Behind the book on a reading robot stands a mast with two cameras: one sees the pages, the other looks past the mast at the reader.

Datum: on the book bed's face, midway between the four screws of its VESA 75 mount; Y up the spine, Z out of the bed.

- Foot: bolts to a wall whose face is at Y 72, Z -72 to -112. M5 at X ±20, Z -80 and -104; 4 mm dowels at X ±20, Z -92, standing 5.4 out. The face is the floor of a seat 1.5 deep and 59.6 wide, closed at the top.
- Motor: 66.7 diameter, axis along Y at Z -35, from Y 72 to 117.
- Arm, turning on that axis: hub of radius 32 reaches Y 125.5; beyond radius 40 it reaches Y 142. It swings only over the top, from 26° above X on one side to the same on the other. Upright, its tip reaches Z 138, and the servo on its back Z 124.
- Page camera's plate: 5 thick, from Z 162 to 226, on a front face at Y 144, M3 at X ±16.5, Z 172 and 212. Its height should be adjustable.
- Eye camera's bracket: on a back face at Y 158, M3 at X ±16.5, Z -8. Lens at Y 177, Z 3, looking 30° forward of Z; it needs a clear view 22 wide.
- Load: 50 N along Y at Z 230.
- Five a year.

Stiffness over 347 mm matters most here, so I print the mast in PLA, on its back, with the layers running along it. Its 3 mm skins carry the bending. Beside the slot, where a row of holes crosses, 50 N × 198 mm gives about 13 MPa in the skins alone.

A 22 mm slot lets the eye camera look through. It widens toward the back, mostly at its foot, where the lens is close. Two rows of holes at a pitch of 20 let the page camera be set one step lower, and no more: two steps would put its plate's lower edge at Z 122, where the arm's servo, which reaches Z 124, strikes it.

Below the level of the bed's face the front slopes forward at 45° behind the arm's hub, and the section grows from 14 to 31 mm. A keel 40 high then runs under the motor to the wall. A knock pulls about 270 N on each upper bolt, so the nuts sit 14 mm behind the keel's face, in slots from its sides. The keel's rear underside slopes at 45° and prints without support. The foot of the slot's flare lies only 23° off the printer's plate and needs support.

The model, in CadQuery:

```python
"""Mast. In the bed's frame. Below the crease its foot passes behind the arm and under the motor."""

import math

import cadquery as cq

FIT = 0.3  # play of the nuts in their slots
LEAD_IN = 0.5
M5_CLEAR = 5.5
M5_NUT = 8
M5_NUT_T = 4.7
DOWEL_HOLE = 4.2
DOWEL_ROOM = 6.5
MOTOR_Y = 72
KEEL_TOP, KEEL_BOTTOM, KEEL_EDGE, KEEL_X, KEEL_NUT = -72, -112, 8, 20, 14  # the nuts lie KEEL_NUT behind the keel's face
KEEL_SCREWS = [(s * KEEL_X, z) for s in (-1, 1) for z in (KEEL_TOP - KEEL_EDGE, KEEL_BOTTOM + KEEL_EDGE)]
KEEL_DOWELS = [(s * KEEL_X, (KEEL_TOP + KEEL_BOTTOM) / 2) for s in (-1, 1)]
MAST_Y, MAST_W, SLOT_WALL, MAST_CREASE, MAST_FOOT = 144, 59, 10, -13.5, 17
MAST_T, SLOT_FLARE = 14, (1, 9.5)  # behind its wall the slot widens, at the sides and at the foot
MAST_TOP, SLOT_TOP = 235, 224
SLOT_W, SLOT_BOTTOM = 22, 10
MAST_HOLE_D, MAST_HOLE_X, MAST_HOLE_Z, MAST_PITCH, MAST_HOLES = 3.3, 16.5, -8, 20, 12
MAST_BACK = MAST_Y + MAST_T

foot, keel_h = MAST_Y - MAST_FOOT, KEEL_TOP - KEEL_BOTTOM
mast = (
    cq.Workplane("YZ")
    .polyline([
        (MAST_BACK, MAST_TOP), (MAST_Y, MAST_TOP), (MAST_Y, MAST_CREASE), (foot, MAST_CREASE - MAST_FOOT), (foot, KEEL_TOP + 3), (foot - 3, KEEL_TOP),
        (MOTOR_Y, KEEL_TOP), (MOTOR_Y, KEEL_BOTTOM), (MAST_BACK - keel_h, KEEL_BOTTOM), (MAST_BACK, KEEL_TOP),
    ])
    .close()
    .extrude(MAST_W / 2, both=True)
    .faces("<Y").edges().chamfer(LEAD_IN)
)

slot_h, slot_z = SLOT_TOP - SLOT_BOTTOM, (SLOT_TOP + SLOT_BOTTOM) / 2
mast = (
    mast.copyWorkplane(cq.Workplane("XZ", origin=(0, MAST_Y, slot_z)))
    .slot2D(slot_h, SLOT_W, 90)
    .cutBlind(-MAST_T)
    .copyWorkplane(cq.Workplane("XZ", origin=(0, MAST_Y, MAST_HOLE_Z + MAST_PITCH * (MAST_HOLES - 1) / 2)))
    .rarray(2 * MAST_HOLE_X, MAST_PITCH, 2, MAST_HOLES)
    .circle(MAST_HOLE_D / 2)
    .cutBlind(-MAST_T)
)

# The slot's flare at the back
wider, lower = SLOT_FLARE
flare = (
    cq.Workplane("XZ", origin=(0, MAST_Y + SLOT_WALL, slot_z))
    .slot2D(slot_h, SLOT_W, 90)
    .workplane(offset=SLOT_WALL - MAST_T)
    .center(0, (wider - lower) / 2)
    .slot2D(slot_h + wider + lower, SLOT_W + 2 * wider, 90)
    .loft(ruled=True)
)
mast = mast.cut(flare)

# Bolts, their nuts in slots from the keel's sides, and dowels
keel_face = cq.Workplane("XZ", origin=(0, MOTOR_Y, 0))
nut_face = cq.Workplane("XZ", origin=(0, MOTOR_Y + KEEL_NUT, 0))
way_out = 1.5 * M5_NUT
mast = (
    mast.copyWorkplane(keel_face)
    .pushPoints(KEEL_SCREWS)
    .cskHole(M5_CLEAR, M5_CLEAR + 2 * LEAD_IN, 90, depth=KEEL_NUT + 2 * M5_NUT_T)
    .copyWorkplane(nut_face)
    .pushPoints(KEEL_SCREWS)
    .polygon(6, (M5_NUT + FIT) / math.cos(math.pi / 6))
    .cutBlind(-(M5_NUT_T + FIT))
    .copyWorkplane(nut_face)
    .pushPoints([(x + math.copysign(way_out / 2, x), z) for x, z in KEEL_SCREWS])
    .rect(way_out, M5_NUT + FIT)
    .cutBlind(-(M5_NUT_T + FIT))
    .copyWorkplane(keel_face)
    .pushPoints(KEEL_DOWELS)
    .cskHole(DOWEL_HOLE, DOWEL_HOLE + 2 * LEAD_IN, 90, depth=DOWEL_ROOM)
)

result = mast
```
